Each rotor of a small quadcopter turns on a shaft like this. The craft has four, so 1,200,000 are needed a year. Heights are along the axis from the arm's underside, in mm.

- Two oiled bronze bushes, bore 2.0: z 2 to 4 and z 12 to 14.
- A plastic gear, bore 2.08, hub from z 4.8 to 11.75, pressed on from above. It must not slip.
- A plastic rotor hub, bore 1.58 from z 15.4 to 18.55, pressed on last.
- At rest the rotor's weight stands on the lower bush; in flight the gear's hub bears on the upper one.
- The floor under the shaft is at z 1.15 and must not be touched.
- Torque 4.2 mN·m, thrust 0.5 N, 8,500 rpm. Damp air now and then.

Everything is pressed on from above, so the diameters step down that way: 2.1 mm for the gear, 1.96 mm through the upper bush, 1.6 mm for the rotor hub. No part scrapes over a seat that isn't its own.

Below the gear a collar, 3.0 mm across and 0.8 mm high, stands on the lower bush at z 4 and sets the gear's height. Turning that collar from bar would waste more than half the metal, while heading forms it from wire in seconds, which pays at this volume. Both seats are then knurled to grip the plastic, and both journals are ground to 1.96 mm, for 0.04 mm play in the bushes.

Stainless 304 resists damp and heads well. Torsion in the 1.6 mm end is 16 × 4.2 / (π × 1.6³) = 5 MPa, so strength isn't a concern. The foot ends at z 1.4, clear of the floor, and both ends are chamfered.

CAD program (build123d, mm):

```python
"""Rotor shaft."""

import math
from build123d import *

BUSH_L = 2
BUSH_Z = (2, 12)
JOURNAL_D = 1.96
SEAT_D = 2.1
COLLAR_D = 3
SPIGOT_END_D = 1.6
SHAFT_FOOT, SEAT_END, HUB_FOOT, SHAFT_TOP = 1.4, 9.5, 15.4, 18.5
COLLAR_Z = (BUSH_Z[0] + BUSH_L, 4.8)


def outline(points, z=0, inset=0):
    """The closed line through corners (x, y) or (x, y, radius) at height z, moved in by inset."""
    at = [Vector(p[0], p[1], z) for p in points]
    turn = math.copysign(1, sum(a.cross(b).Z for a, b in zip(at, at[1:] + at[:1])))
    edges, ends = [], []
    for k, p in enumerate(points):
        a, b = (at[k] - at[k - 1]).normalized(), (at[(k + 1) % len(at)] - at[k]).normalized()
        corner = at[k] + Vector(0, 0, turn).cross(a + b) * (inset / (1 + a.dot(b)))
        if len(p) > 2 and p[2]:
            r, half = max(p[2] - inset * math.copysign(1, turn * a.cross(b).Z), 0.1), math.acos(a.dot(b)) / 2
            ends.append((corner - a * r * math.tan(half), corner + b * r * math.tan(half)))
            edges.append(Edge.make_three_point_arc(ends[-1][0], corner + (b - a).normalized() * r * (1 / math.cos(half) - 1), ends[-1][1]))
        else:
            ends.append((corner, corner))
            edges.append(None)
    lines = [Edge.make_line(ends[k - 1][1], ends[k][0]) for k in range(len(ends))]
    return Wire([e for pair in zip(lines, edges) for e in pair if e])


class Turned(BasePartObject):
    """A half section (r, z) turned about an upright axis."""

    def __init__(self, profile, at=(0, 0), mode=Mode.ADD):
        solid = Solid.revolve(Face(outline(profile)).moved(Plane.XZ.location), 360, Axis.Z)
        super().__init__(Part() + solid.moved(Pos(at[0], at[1])), mode=mode)


def shaft_profile(journal=JOURNAL_D):
    r, seat, collar, end = journal / 2, SEAT_D / 2, COLLAR_D / 2, SPIGOT_END_D / 2
    return [(0, SHAFT_FOOT), (r - 0.25, SHAFT_FOOT), (r, SHAFT_FOOT + 0.3), (r, COLLAR_Z[0]), (collar, COLLAR_Z[0]), (collar, COLLAR_Z[1]), (seat, COLLAR_Z[1]), (seat, SEAT_END), (r, SEAT_END + 0.2),
            (r, HUB_FOOT - 0.1), (end, HUB_FOOT), (end, SHAFT_TOP - 0.3), (end - 0.25, SHAFT_TOP), (0, SHAFT_TOP)]


with BuildPart() as shaft:
    Turned(shaft_profile())

result = shaft.part
```
